In a damper's oil reservoir, a spring pushes a floating piston up against the oil. Design the part that holds the spring's lower end and limits the piston's travel. Heights start at the upper face of a snap ring that sits in the 19 mm bore.

- Spring: 18.2 mm outside, 2.6 mm wire, to be 34 mm long as fitted. It pushes with 223 N then, and 435 N at full travel.
- The piston's flange, on which the spring's upper end bears, is at 36 mm as fitted. Its 10 mm stem ends at 27.5 mm and must stop after moving down 9.5 mm.
- From the stem's end hangs a screw head of 5.5 mm diameter on a 6 mm washer, 3.5 mm deep in all. It must not be hit.
- Air below the piston must breathe.
- 6,000 a year.

Spring support and end stop both stand on the same snap ring, so one turned piece of 6061 does both jobs.

The flange is 2 mm thick, which gives the spring its 34 mm below the piston's flange at 36 mm. At 18.9 mm across it is centred by the 19 mm bore. The spring's coil stands close to the bore's wall, nearly over the snap ring, so the flange is hardly bent.

A 10 mm stem rises to 18 mm. That is 27.5 less the 9.5 mm of travel, and it meets the piston's stem end to end. It passes inside the spring, whose inner diameter is 13 mm, with 1.5 mm to spare all round.

The 7 mm bore runs right through. At the end of travel it swallows the screw head and its 6 mm washer, and the rest of the time it lets air in and out.

The model, in CadQuery:

```python
"""Spring seat. The snap ring's upper face, from which the brief counts heights, is at z = 11.5 here."""

import cadquery as cq

LEAD = 0.4  # lead-in chamfer
PLAY = 0.04
TANK_D = 19
CIRCLIP_Z = 10.5
FLOAT_STEM_D = 10
SEAT_THICK = 2
SEAT_HIGH = 18
VENT_D = 7

FLOAT_R = TANK_D / 2 - PLAY
SEAT_Z = CIRCLIP_Z + 1

seat = (
    cq.Workplane("XY", origin=(0, 0, SEAT_Z))
    .circle(FLOAT_R)
    .extrude(SEAT_THICK)
    .faces(">Z")
    .chamfer(LEAD)
    .faces(">Z")
    .workplane()
    .circle(FLOAT_STEM_D / 2)
    .extrude(SEAT_HIGH - SEAT_THICK)
    .faces(">Z")
    .chamfer(LEAD)
    .faces(">Z")
    .workplane()
    .hole(VENT_D)
)

result = seat
```
